This part carries a rover's wheel on its bearings. Depths are from the wheel's outer face, inward.

The wheel seats at 8 mm, with a 50 mm pilot bore 1.5 mm deep and five M3 screws on a 43 mm circle. Two 6805 bearings (25 x 37 x 7) lie at 23 to 30 and 64 to 71; they go in from opposite ends. Between them runs a spacer with a 34 mm collar. A 32 mm locknut goes in from the wheel's end. A felt ring, 39 x 3, starts at 72, and a ring 39.08 x 2.5 is pressed in behind it. The fixed flange beyond begins at 78.

The motor drives the wheel directly, so no torque comes through here. Allow 53 N down and 53 N sideways at 112 mm radius. Lunar dust and vacuum; eight a year.

The side force governs: 53 N at 112 mm is 5.9 Nm, or 145 N on each bearing over their 41 mm spacing, before its share of the 53 N down. That is little for 6805s, provided both seats are true. I turn the hub from 7075 bar, the inboard end first and then the wheel's end in a collet.

Both seats are bored 0.01 mm under the bearing's 37 mm, to grip the outer rings. That alone holds only while the hub is cool: over 37 mm, 7075 outgrows bearing steel by about 0.0004 mm a degree, so some 24 degrees above the shop's temperature the grip is gone, and a lunar day is hotter. The rings turn with the hub under a load that stands still, so they would then creep. I therefore also bond them into their seats, with a low-outgassing retaining compound kept clear of the balls. Each ring has over 700 mm² of seat (37π x 7, less its chamfers), so even 200 N shears the bond by less than 0.3 N/mm², where such compounds hold several. The heat that frees such a bond would soften 7075, so a worn bearing is replaced together with its hub. The 35 mm bore between them leaves a 1 mm shoulder for each ring and clears the spacer's collar. Outboard of its seat the bore opens by 0.6 mm, so the bearing slides freely until it reaches its grip, and the locknut passes.

The barrel is 44 mm outside, with 3.5 mm of wall over the bearings. At the wheel it grows to 50 mm for 11 mm of length, which gives the pilot and room for M3 threads 7 mm deep. The inboard end is bored 39 mm for felt and ring, and stops at 77.5 mm, half a millimetre off the fixed flange.

CAD program (FreeCAD, mm):

```python
"""Hub. z = 0 is the wheel's outer face, and inward is -z, so a depth of 8 mm is z = -8."""

import math
import FreeCAD as App
import Part
from FreeCAD import Vector

PITCH = {2: 0.4, 2.5: 0.45, 3: 0.5, 4: 0.7}
LEAD = 0.3  # lead-in chamfer
SLIP = 0.02
SEAT = 0.01  # grips a bearing's outer ring, which is also bonded in: the grip is lost when the hub is hot
SPOKES = 5
WHEEL_SEAT = 8
WHEEL_PCD = 43
WHEEL_SCREW_PHASE = 54
HUB_D, HUB_FLANGE_D, HUB_FLANGE_END, HUB_END, HUB_BORE = 44, 50, 19, 77.5, 35
WHEEL_BEARING = (25, 37, 7)
BEARING_A = 23
BEARING_B = 64
SEAL_D = 39
SEAL_Z = 72


def polar(r, angle):
    return r * math.cos(math.radians(angle)), r * math.sin(math.radians(angle))


def ring(pcd, count, start=0):
    return [polar(pcd / 2, start + 360 * k / count) for k in range(count)]


def profile(*points):
    """Half the section of a round piece, from (diameter, z); a third number chamfers that corner."""
    corners = [Vector(p[0] / 2, 0, p[1]) for p in points]
    outline = []
    for i, p in enumerate(points):
        corner = corners[i]
        if len(p) > 2:
            for neighbour in (corners[i - 1], corners[(i + 1) % len(corners)]):
                outline.append(corner + (neighbour - corner).normalize() * p[2])
        else:
            outline.append(corner)
    return Part.Face(Part.makePolygon(outline + [outline[0]]))


def drill(shape, z, points, d, depth):
    """Holes from a face inward."""
    return shape.cut([Part.makeCylinder(d / 2, depth, Vector(x, y, z), Vector(0, 0, -1)) for x, y in points])


def tap(shape, z, points, size, depth):
    """Blind threads, over a tapping hole that runs three pitches further."""
    shape = drill(shape, z, points, size, depth)
    return drill(shape, z, points, size - PITCH[size], depth + 3 * PITCH[size])


seat, width = WHEEL_BEARING[1] - SEAT, WHEEL_BEARING[2]
section = profile((seat + 0.6, -WHEEL_SEAT, LEAD), (HUB_FLANGE_D - SLIP, -WHEEL_SEAT, LEAD), (HUB_FLANGE_D - SLIP, -HUB_FLANGE_END, LEAD),
                  (HUB_D, -HUB_FLANGE_END), (HUB_D, -HUB_END, LEAD), (SEAL_D, -HUB_END, LEAD), (SEAL_D, -SEAL_Z),
                  (seat, -SEAL_Z, LEAD), (seat, -BEARING_B), (HUB_BORE, -BEARING_B), (HUB_BORE, -BEARING_A - width),
                  (seat, -BEARING_A - width), (seat, 1 - BEARING_A), (seat + 0.6, 2 - BEARING_A))
hub = section.revolve(Vector(0, 0, 0), Vector(0, 0, 1), 360)
hub = tap(hub, -WHEEL_SEAT, ring(WHEEL_PCD, SPOKES, WHEEL_SCREW_PHASE), 3, 7)

result = hub
Part.show(result)
```
